Drive wheel body for a robotic lawn mower, to which a soft tyre is added later.
- Datum: z outward along the axle, from the middle of the tread.
- Shaft: 12 mm, with a slotted spring pin ISO 8752 5 x 30 across it, centred at z 2.5. The shaft's shoulder is at z 8, where a nut clamps a washer 16 across.
- Motor mount: its boss, 33 across, reaches out to z -23.5.
- Tyre: TPE, moulded over the wheel, 200 outside, 48 wide, needing at least 10 mm of radial depth. It must not creep off sideways or round.
- Trim cover: snaps in from outside with five hooks at radius 63, catching at z 6.
- Torque 3 N m rated, 6 peak, both directions. The mower weighs 80 N, and at a kerb one wheel may carry it all.
- Wet grass, mud, -10 to 50 °C.
- Needed: 40,000 a year.

Torque enters through the cross pin, so I size that first. The pin bears on the wheel from radius 6 to 15 on both sides. With pressure rising toward its ends, 3 N m gives 4.3 MPa at most over the pin's full diameter, and the 6 N m peak about 8.5. The slot's walls are flat, though, so the round pin touches only a narrow strip. At the peak its ends press with 43 N/mm; at 60 MPa that takes a strip 0.7 mm wide, and the pin sinks in by less than 0.03 mm. PP-GF30 carries that, and it moulds cheaply and ignores water.

The pin lies in a walled slot that closes to 0.05 mm over its 5 mm at the floor, and is 0.11 over at the pin's middle, where it bears. A floor 3 mm thick between pin and washer holds the wheel along the shaft.

The slot is drawn for a solid pin, not for the brief's spring pin: outside the shaft the ends of that one spring open toward 5.4 to 5.6 mm, and jam where the slot is 5.1 wide. I ask the shaft's designer for a solid pin, 5 m6 x 30, in a hole reamed to 5 H7. It is 5.012 across at most, so the wheel slides over it. That fit may be too light to hold the pin in the shaft, but once the wheel is on, the slot's ends keep it in.

The motor mount comes close from inside, so the 3 mm web sits far out, at z 12 to 15, and the wheel is a dish. Ten ribs, 2.3 thick, join hub, web and rim. The slot is turned 18 degrees so that it falls between two of them.

The rim is 168 across, with a crown 0.4 mm higher in the middle that keys the tyre sideways. Nothing on the smooth rim keys it round; there it holds by its bond, so the TPE must be a grade that fuses to PP-GF30. The mould parts on that crown, where the tyre hides the line. Five slots with catches take the cover's hooks.

CAD program (FreeCAD, mm):

```python
"""Wheel. z runs outward from the middle of the tread."""

import math
import FreeCAD as App
import Part
from FreeCAD import Vector

UP = Vector(0, 0, 1)
WALL, SKIN = 3.0, 2.5                   # load-bearing walls, covers
COVE, ROOT = 1.2, 0.6                   # inside radius between two walls, and at the root of a rib or boss
WHEEL_W = 48
RIM_R = 84
SPOKES = 5
WEB_Z, HUB_Z = 15, (-20, 8)                                    # along the axle, from the middle of the tread
WINDOW = [(39, -10), (61, 15), (58, 25), (29, 5), (30, -3)]
CATCH_Z = 6
SHAFT_D = 12
DRIVE_PIN_D, DRIVE_PIN_L, DRIVE_PIN_TURN = 5, 30, 90 / SPOKES  # between two ribs; 4.3 MPa over its full diameter at 3 N m


def tan(degrees):
    return math.tan(math.radians(degrees))


def outline(corners, grow=0.0):
    """A closed wire with corners (u, v) or (u, v, radius), its edges moved outward by grow."""
    points = [Vector(c[0], c[1], 0) for c in corners]
    way = math.copysign(1, sum(a.cross(b).z for a, b in zip(points, points[1:] + points[:1])))
    turns = []
    for k, corner in enumerate(corners):
        a = (points[k] - points[k - 1]).normalize()
        b = (points[(k + 1) % len(points)] - points[k]).normalize()
        at = points[k] + (a + b).cross(UP) * (way * grow / (1 + a.dot(b)))
        if len(corner) > 2 and corner[2]:
            r = max(corner[2] + grow * way * math.copysign(1, a.cross(b).z), 0.5)
            half = math.acos(a.dot(b)) / 2
            middle = at + (b - a).normalize() * (r * (1 / math.cos(half) - 1))
            turns.append((at - a * (r * math.tan(half)), middle, at + b * (r * math.tan(half))))
        else:
            turns.append((at, at, at))
    edges = []
    for p, q in zip(turns, turns[1:] + turns[:1]):
        if (p[0] - p[2]).Length > 1e-6:
            edges.append(Part.Arc(*p).toShape())
        edges.append(Part.LineSegment(p[2], q[0]).toShape())
    return Part.Wire(edges)


def oblong(size, r, at=(0, 0)):
    """The corners of a rectangle."""
    return [(at[0] + i * size[0] / 2, at[1] + j * size[1] / 2, r) for i, j in ((1, 1), (-1, 1), (-1, -1), (1, -1))]


def drafted(corners, z0, z1, draft=1.0, grow=0.0):
    """The outline at height z0, drawn to z1 and narrowing on the way."""
    root = outline(corners, grow).translated(Vector(0, 0, z0))
    tip = outline(corners, grow - abs(z1 - z0) * tan(draft)).translated(Vector(0, 0, z1))
    return Part.makeLoft([root, tip], True, True)


def cone(d, z0, z1, draft):
    """A boss or hole that has the diameter d at its tip z1 and widens toward its root z0."""
    h = abs(z1 - z0)
    return Part.makeCone(d / 2 + h * tan(draft), d / 2, h, Vector(0, 0, z0), Vector(0, 0, math.copysign(1, z1 - z0)))


def inside_corner(edge):
    """Whether the edge is an inside corner of a spoke: along the web and the rim, or across its lower side."""
    p = edge.CenterOfMass
    r = math.hypot(p.x, p.y)
    off = r * math.sin(math.remainder(math.atan2(p.y, p.x), math.pi / SPOKES))
    if not (20 < r < RIM_R - 2 and abs(off) < 1.5 and -WHEEL_W / 2 + 6 < p.z < WEB_Z - 1):
        return False
    return edge.Length < 2.5 or p.z > WEB_Z - WALL - 1 or r > RIM_R - 4


def rib(length, t, z0, z1, draft=0.7):
    """A rib along x, t thick at its root z0."""
    root, tip = t / 2, t / 2 - abs(z1 - z0) * tan(draft)
    section = Part.makePolygon([Vector(0, -root, z0), Vector(0, root, z0), Vector(0, tip, z1), Vector(0, -tip, z1), Vector(0, -root, z0)])
    return Part.Face(section).extrude(Vector(length, 0, 0))


def upright(corners):
    """A face drawn in (x, z)."""
    return Part.Face(outline(corners).rotated(Vector(0, 0, 0), Vector(1, 0, 0), 90))


def across(corners, y0, y1):
    """A side profile, drawn in (x, z), from y0 to y1."""
    return upright(corners).translated(Vector(0, y0, 0)).extrude(Vector(0, y1 - y0, 0))


def turned(corners):
    """A section (r, z) turned about z."""
    return upright(corners).revolve(Vector(0, 0, 0), UP, 360)


def around(shape, count):
    return [shape.rotated(Vector(0, 0, 0), UP, k * 360 / count) for k in range(count)]


def hook_place():
    """On the outer edge of a window in the wheel cover, x pointing away from the window."""
    a, b = Vector(*WINDOW[1], 0), Vector(*WINDOW[2], 0)
    x_dir = (b - a).cross(UP)
    return App.Placement((a + b) * 0.5, App.Rotation(UP, math.degrees(math.atan2(x_dir.y, x_dir.x))))


def rim_line():
    """Outside of the wheel's rim, crowned so that the tyre is keyed on it."""
    return [(RIM_R, -WHEEL_W / 2), (RIM_R + 0.4, 0), (RIM_R, WHEEL_W / 2 - SKIN)]


low, top, web = -WHEEL_W / 2, WHEEL_W / 2 - SKIN, WEB_Z - WALL
spoke = across([(8, HUB_Z[1] - 1), (15, HUB_Z[1] - 1), (18, web + 1), (RIM_R - 1.5, web + 1), (RIM_R - 1.5, low + 6), (60, -4), (28, -4), (8, HUB_Z[0] + 3)], -2, 2)
slot = (DRIVE_PIN_L + 1.1, DRIVE_PIN_D + 0.58)   # at its mouth; at its floor it is 0.05 wider than the pin, a solid 5 m6

wheel = turned([(0, HUB_Z[0]), (9.2, HUB_Z[0]), (9.5, HUB_Z[1] - WALL), (15, HUB_Z[1] - WALL), (18, web), (RIM_R - 3.2, web, COVE), (RIM_R - 2.6, low), *rim_line(),
                (RIM_R - 2.6, top), (RIM_R - 2.8, WEB_Z, COVE), (16.5, WEB_Z), (13.5, HUB_Z[1], COVE), (0, HUB_Z[1])])
wheel = wheel.fuse(around(spoke.common(rib(RIM_R, 2.3, web + 1, low, 0.6)), 2 * SPOKES))
wheel = wheel.makeFillet(ROOT, [e for e in wheel.Edges if inside_corner(e)])

# Walled slot for the shaft's cross pin. Its floor lies between pin and washer
walls = drafted(oblong(slot, 0.8), web + 1, HUB_Z[0], 0.6, grow=2.9).rotated(Vector(0, 0, 0), UP, DRIVE_PIN_TURN)
wheel = wheel.fuse(walls.cut(cone(28, web + 1, HUB_Z[1] - 1, 25))).removeSplitter()
wheel = wheel.cut(drafted(oblong(slot, 0.8), HUB_Z[0], HUB_Z[1] - WALL, 0.6).rotated(Vector(0, 0, 0), UP, DRIVE_PIN_TURN))
wheel = wheel.cut(cone(SHAFT_D - 1, HUB_Z[0], HUB_Z[0] + 2.2, 30))
wheel = wheel.cut(Part.makeCylinder((SHAFT_D + 0.1) / 2, HUB_Z[1] - HUB_Z[0], Vector(0, 0, HUB_Z[0])))

# Slots and catches for the cover's hooks
place = hook_place().toMatrix()
catch = drafted(oblong((2.2, 9), 0, (-1.3, 0)), web + 1, CATCH_Z + 0.1, 1).transformed(place)
wheel = wheel.fuse(around(catch, SPOKES)).removeSplitter()
hook_slot = Part.makeBox(3, 7, WALL, Vector(1.3 - 3 / 2, -7 / 2, web)).transformed(place)
wheel = wheel.cut(around(hook_slot, SPOKES))

result = wheel.removeSplitter()
Part.show(result)
```
